Needed: the housing of a servo motor's wound stator, 50,000 a year. It insulates the windings, keeps out water jets and joins the two end pieces. z runs forward from its rear face, y is up.

- Stator inside: core 57 mm across from z = 11.8 to 58.7, bore 34 mm; winding ends 53 mm across, from z = 4.6 to 64.9.
- Four 5 mm steel tubes, welded to the core at (±14.75, ±25.55), run from z = 0 to 70.5 and take the bolt clamp.
- End pieces: spigots 51.96 mm across, 2.5 mm long, concentric with the core; 2 mm dowels at (27.3, -9.5), 3 mm into each end.
- A heat pad, 50.6 × 34 mm, presses on the front at z = 66.2.
- Four M5 screws on a 70 mm circle, on the diagonals, with 8.5 mm heads from z = 67 to 72, are fitted from behind.
- Terminal pins leave the top at z = 7, x = ±1.9 and ±5.7, into a lead outlet.
- Cover screws enter the rear 2 mm at (±27, ±14.5).
- Winding at 105 °C. Room: 70 mm square.

The housing has to touch the stator everywhere to insulate it and carry off heat, so I mould it round the wound stator. Bakelite is a thermoset: it doesn't soften at 105 °C. The clamp stays on the steel tubes, and the mould shuts on their ends so that both faces come out flush.

The outside is 62 mm square at the rear and narrows by half a degree for release. Each corner has a relief round the M5 screw, 4.25 mm in radius at the rear and about 4.9 mm at the front, where the 8.5 mm head sits. That leaves about 1.7 mm of resin over the core at the thinnest place.

The front wall over the winding is only 1.3 mm thick, because heat must cross it to the pad. Both 52 mm spigot seats are bored after moulding, in one chucking centred on the core's bore, so moulding shrinkage doesn't upset the rotor's air gap. A shallow window on top seats the lead outlet.

CAD program (CadQuery, mm):

```python
"""Stator body."""

import math
import cadquery as cq

FLANGE_T = 7
FLANGE_STEP = 1.5
MOUNT_PCD = 70
MOULD_DRAFT = 0.5
LEAD_IN = 0.4
BODY = 62
RELIEF_R, RELIEF_SLOPE, EDGE_R = 4.25, 25, 1.4
BODY_L = 70.5
X_BODY_FRONT = -FLANGE_T - FLANGE_STEP
X_BODY_REAR = X_BODY_FRONT - BODY_L
MARK_D, MARK_DEPTH, MARK_Y = 3, 0.5, 27  # blind locating mark in the upper relief, beside the outlet
TIE_PCD = 59
TIE_ANGLES = (60, 120, 240, 300)
M3_CLEAR = 3.4
TIE_TUBE_D = 5  # a steel tube round each bolt, welded to the core, takes the clamp and carries earth
SPIGOT_D = 52
DOWEL_L = 6
DOWEL_AT = (27.3, -9.5)
DOWEL_SLIP = 2.1
X_FRONT_BEARING = -10
RETAINER_T = 1.2
TEETH = 12
CORE_OD = 57
SHEET_T = 0.35
SHEETS = 134
STACK = SHEETS * SHEET_T
CHEEK_H = 6.2
WINDING_OD = 53
RING_BOARD_T = 1
EAR_MARGIN = 1.7
END_WALL, END_WALL_BORE, SEAT_DEPTH = 1.3, 35, 3
PAD_GAP = 1.6
X_END_WALL = X_FRONT_BEARING - RETAINER_T - PAD_GAP
X_CORE_FRONT = X_END_WALL - END_WALL - CHEEK_H
X_CORE_REAR = X_CORE_FRONT - STACK
X_RING_BOARD = X_CORE_REAR - CHEEK_H
COVER_SCREW_AT = (27, 14.5)
X_OUTLET = -72
WINDOW_L = 5
WINDOW_W = 16
WINDOW_DEPTH = 1
LEAD_PITCH = 3.8
PIN_D = 1
PIN_BEND = 1.5
PIN_TAIL = 1.1
PIN_Y = 27.2
PIN_TOP = 33.5
EARTH_SEAM = 6


def polar(radius, angle):
    return radius * math.cos(math.radians(angle)), radius * math.sin(math.radians(angle))


def rise(run, angle):
    return run * math.tan(math.radians(angle))


def four_ways(x, y):
    return [(x, y), (-x, y), (-x, -y), (x, -y)]


MOUNT_HOLES = four_ways(*polar(MOUNT_PCD / 2, 45))
TIE_HOLES = [polar(TIE_PCD / 2, a) for a in TIE_ANGLES]
COVER_HOLES = four_ways(*COVER_SCREW_AT)
LEAD_OFFSETS = [(k - 1.5) * LEAD_PITCH for k in range(4)]
*PHASE_OFFSETS, EARTH_OFFSET = LEAD_OFFSETS
EARTH_Y = math.sqrt((CORE_OD / 2 + PIN_D / 2) ** 2 - EARTH_OFFSET ** 2)  # where the earth pin lies on the core's rim
LEAD_PIN = (X_RING_BOARD - RING_BOARD_T - PIN_TAIL - X_OUTLET, PIN_TOP - PIN_Y)  # its legs along the axis and upward
EARTH_PIN = (X_CORE_REAR + EARTH_SEAM - X_OUTLET, PIN_TOP - EARTH_Y)


def turned(*corners):
    """A round shape, from the (radius, z) corners of its half section."""
    return cq.Workplane("XZ").polyline(corners).close().revolve(360, (0, 0, 0), (0, 1, 0))


def countersink(hole, mouth, z, way):
    """A 90 degree countersink whose mouth lies at z and which runs that way."""
    end = z + way * (mouth - hole) / 2
    return turned((0, z), (mouth / 2, z), (hole / 2, end), (0, end))


def outline():
    """The motor's section."""
    half, bolt = BODY / 2, MOUNT_HOLES[0][0]
    floor = lambda x: bolt - RELIEF_R / math.cos(math.radians(RELIEF_SLOPE)) - rise(x - bolt, RELIEF_SLOPE)
    wall = bolt - RELIEF_R
    quarter = [(half, floor(half)), (wall, floor(wall)), (wall, half)]
    side = quarter + [(-x, y) for x, y in reversed(quarter)]
    return (
        cq.Sketch()
        .polygon([*side, *[(-x, -y) for x, y in side], side[0]])
        .vertices()
        .filter(lambda v: max(abs(v.X), abs(v.Y)) > half - 0.01)
        .fillet(EDGE_R)
        .reset()
        .vertices()
        .filter(lambda v: abs(abs(v.X) - wall) + abs(abs(v.Y) - floor(wall)) < 0.01)
        .fillet(RELIEF_R)
        .reset()
    )


CORE_FROM = X_CORE_REAR - X_BODY_REAR  # heights in the body, from its rear face
BOARD_FROM = CORE_FROM - CHEEK_H - RING_BOARD_T
WINDING_TO = CORE_FROM + STACK + CHEEK_H
OUTLET_FROM = X_OUTLET - X_BODY_REAR


def make_core():
    """The core, with a notch behind each tooth; four of them hold the tie tubes."""
    base = cq.Workplane(origin=(0, 0, CORE_FROM))
    notches = base.polarArray(TIE_PCD / 2, 0, 360, TEETH).circle(TIE_TUBE_D / 2).extrude(STACK)
    return cq.Workplane(origin=(0, 0, CORE_FROM)).circle(CORE_OD / 2).extrude(STACK).cut(notches)


def make_board():
    """The wiring board, with an ear for the three lead pins."""
    left, right = min(PHASE_OFFSETS), max(PHASE_OFFSETS)
    ear = cq.Workplane(origin=((left + right) / 2, 0, BOARD_FROM)).box(
        right - left + 2 * EAR_MARGIN, PIN_Y + EAR_MARGIN, RING_BOARD_T, centered=(True, False, False)
    )
    return (
        cq.Workplane(origin=(0, 0, BOARD_FROM))
        .circle(WINDING_OD / 2)
        .extrude(RING_BOARD_T)
        .union(ear)
        .edges("|Z")
        .filter(lambda e: e.Center().y > WINDING_OD / 4)
        .fillet(0.8)
    )


def terminal_pin(x, y, run, height):
    """A wire bent square at the outlet: one leg runs along the axis, the other stands up."""
    bend = math.copysign(PIN_BEND, run)
    path = (
        cq.Workplane("YZ", origin=(x, y, OUTLET_FROM))
        .moveTo(height, 0)
        .lineTo(PIN_BEND, 0)
        .tangentArcPoint((0, bend), relative=False)
        .lineTo(0, run)
    )
    return cq.Workplane("XZ", origin=(x, y + height, OUTLET_FROM)).circle(PIN_D / 2).sweep(path)


def wound_stator():
    # The room that core, tubes, coils, wiring board and pins take in the body. The resin between the turns isn't drawn
    winding_l = WINDING_TO - BOARD_FROM
    stator = (
        make_core()
        .union(cq.Workplane(origin=(0, 0, BOARD_FROM)).circle(WINDING_OD / 2).extrude(winding_l))
        .union(make_board())
        .union(cq.Workplane().pushPoints(TIE_HOLES).circle(TIE_TUBE_D / 2).extrude(BODY_L))
    )
    for a in TIE_ANGLES:  # the chinks between tubes and insulators may stay empty
        chink = cq.Workplane().box(3, TIE_TUBE_D - 1, winding_l, centered=(True, True, False))
        stator = stator.union(chink.translate((WINDING_OD / 2 + 0.5, 0, BOARD_FROM)).rotate((0, 0, 0), (0, 0, 1), a))
    for x in PHASE_OFFSETS:
        stator = stator.union(terminal_pin(x, PIN_Y, *LEAD_PIN))
    weld_at = polar(CORE_OD / 2, math.degrees(math.atan2(EARTH_Y, EARTH_OFFSET)))
    weld = cq.Workplane(origin=(*weld_at, CORE_FROM - 0.2)).circle(0.4 * PIN_D).extrude(EARTH_SEAM + 0.4)  # the earth pin's weld
    return stator.union(weld).union(terminal_pin(EARTH_OFFSET, EARTH_Y, *EARTH_PIN))


def outlet_window():
    # The shallow seat of the outlet, from which the four pins stand up
    section = cq.Sketch().rect(WINDOW_W + 0.1, WINDOW_L + 0.1).vertices().fillet(1).reset()
    return (
        cq.Workplane("XZ", origin=(0, BODY / 2 + 1, OUTLET_FROM))
        .placeSketch(section)
        .extrude(WINDOW_DEPTH + 1, taper=1)
    )


MARK_X = -(MOUNT_HOLES[0][0] - RELIEF_R) + rise(OUTLET_FROM, MOULD_DRAFT)
SCREW_ROOM = 3  # for the tips of the cover screws


def mark_pin(length):
    return cq.Workplane("YZ", origin=(MARK_X + MARK_DEPTH, MARK_Y, OUTLET_FROM)).circle(MARK_D / 2).extrude(-length)


seat, wall = SPIGOT_D / 2, WINDING_TO + END_WALL
body = cq.Workplane().placeSketch(outline()).extrude(BODY_L, taper=MOULD_DRAFT)
body = body.cut(wound_stator())
body = body.cut(
    turned((0, 0), (seat, 0), (seat, SEAT_DEPTH), (END_WALL_BORE / 2 + 0.1, SEAT_DEPTH), (END_WALL_BORE / 2, BOARD_FROM), (0, BOARD_FROM))
)
body = body.cut(
    turned((0, WINDING_TO), (END_WALL_BORE / 2, WINDING_TO), (END_WALL_BORE / 2 + 0.1, wall), (seat, wall), (seat, BODY_L), (0, BODY_L))
)
for z, way in ((0, 1), (BODY_L, -1)):
    body = body.cut(countersink(SPIGOT_D, SPIGOT_D + 2 * LEAD_IN, z, way))
body = body.cut(outlet_window())
body = body.cut(mark_pin(2))
body = body.cut(cq.Workplane().pushPoints(COVER_HOLES).circle(M3_CLEAR / 2).extrude(SCREW_ROOM))
for z in (0, BODY_L - DOWEL_L / 2 - 0.5):
    body = body.cut(cq.Workplane(origin=(*DOWEL_AT, z)).circle(DOWEL_SLIP / 2).extrude(DOWEL_L / 2 + 0.5))

result = body
```
